In the middle of a five-pole plug, a sixth contact switches the coil of a contactor and so carries little current. It enters a 6 mm sleeve, passes through a 6.1 mm hole in a 3 mm floor and ends 32 mm in front of its shoulder, the datum. Round it, at 18.25 mm radius, stand five terminals 13 mm across flats, whose insulating cover ends 39.6 mm behind the datum. A core of 1 to 2.5 mm² comes from behind and must be clamped with a tool worked from the side. Clearance to the other terminals is 5.5 mm; the need is 30,000 a year.

Surrounding terminals block the side, so the clamp has to stand behind them. I turn the pin from 8 mm brass hexagon with a barrel 50 mm long and put an M3 screw 45.5 mm behind the shoulder. Its 5.6 mm head then clears the neighbours' cover by 3.1 mm. Nickel plating protects the contact.

The shank is 5.95 mm. The slim barrel keeps about 7 mm from the main ones.

The core hole is 2.8 mm wide and 9 mm deep, set 0.6 mm off centre so that the screw has 3.2 mm of thread. An M3 screw is wider than this hole, so it would jam before it pinched a thin core. The thread therefore runs 1 mm past the hole's axis, and the screw comes within 0.2 mm of the far wall.

The model, in CadQuery:

```python
"""Pilot pin."""

from math import sqrt
import cadquery as cq

SHROUD_DEPTH = 67
PILOT_D, PILOT_REACH = 6, 29
TIP_R, ROOT_R, CHAMFER = 2.5, 0.4, 0.5
PIN_UNDER = 0.05  # plated pins stay under the standard's size
FLANGE_Z = 66.5
FLANGE_T = 3.5
SMALL_SCREW_D = 2.9
PILOT_WIRE_OFF = 0.6
CLAMP_D = 6
PILOT_BARREL_AF, PILOT_BARREL_L, PILOT_WIRE_D, PILOT_WIRE_DEPTH = 8, 50, 2.8, 9  # 1 to 2.5 mm2
PILOT_CLAMP_D = 3
PILOT_CLAMP_Z = 45.5
PILOT_TAP_PAST = 1  # tapped past the wire's axis, so that the screw reaches the hole's far wall
PITCH = {CLAMP_D: 1, PILOT_CLAMP_D: 0.5, SMALL_SCREW_D: 1.3}
TAP_RUN_OUT = 1.5  # pitches drilled past the tap
FLOOR_AT = FLANGE_Z + FLANGE_T
FLOOR_T = FLOOR_AT - SHROUD_DEPTH


def contact(d, reach, barrel_af, barrel_l, wire_d, wire_depth, wire_off, clamp_d, clamp_zs, tap_past=0):
    """A pin and its pillar terminal in one piece of hexagon bar; the origin is at the shoulder."""
    tip, r, core_d = -reach - FLOOR_T, barrel_af / sqrt(3), clamp_d - PITCH[clamp_d]
    run_out = TAP_RUN_OUT * PITCH[clamp_d]

    bar = (
        cq.Workplane("XY", origin=(0, 0, tip))
        .polygon(6, 2 * r)
        .extrude(barrel_l - tip)
        .rotate((0, 0, 0), (0, 0, 1), 30)
    )
    turned = (
        cq.Workplane("XZ")
        .moveTo(0, tip)
        .lineTo(d / 2 - TIP_R, tip)
        .tangentArcPoint((TIP_R, TIP_R))
        .lineTo(d / 2, -ROOT_R)
        .tangentArcPoint((ROOT_R, ROOT_R))
        .lineTo(r - CHAMFER, 0)
        .lineTo(r + CHAMFER, 2 * CHAMFER)
        .lineTo(r + CHAMFER, barrel_l - 2 * CHAMFER)
        .lineTo(r - CHAMFER, barrel_l)
        .lineTo(0, barrel_l)
        .close()
        .revolve(360, (0, 0, 0), (0, 1, 0))
    )
    wire_hole = (
        cq.Workplane("XZ", origin=(-wire_off, 0, barrel_l - wire_depth))
        .polyline([(0, -0.3 * wire_d), (wire_d / 2, 0), (wire_d / 2, wire_depth), (0, wire_depth)])
        .close()
        .revolve(360, (0, 0, 0), (0, 1, 0))
    )
    pin = bar.intersect(turned).cut(wire_hole)

    for z in clamp_zs:
        clamp_hole = (
            cq.Workplane("XY", origin=(-wire_off - tap_past, 0, z))
            .polyline([
                (-run_out - 0.3 * core_d, 0),
                (-run_out, core_d / 2),
                (0, core_d / 2),
                (0, clamp_d / 2),
                (barrel_af, clamp_d / 2),
                (barrel_af, 0),
            ])
            .close()
            .revolve(360, (0, 0, 0), (1, 0, 0))
        )
        pin = pin.cut(clamp_hole)
    return pin


PILOT_PIN = (PILOT_D - PIN_UNDER, PILOT_REACH, PILOT_BARREL_AF, PILOT_BARREL_L, PILOT_WIRE_D, PILOT_WIRE_DEPTH,
             PILOT_WIRE_OFF, PILOT_CLAMP_D, (PILOT_CLAMP_Z,), PILOT_TAP_PAST)

result = contact(*PILOT_PIN)
```
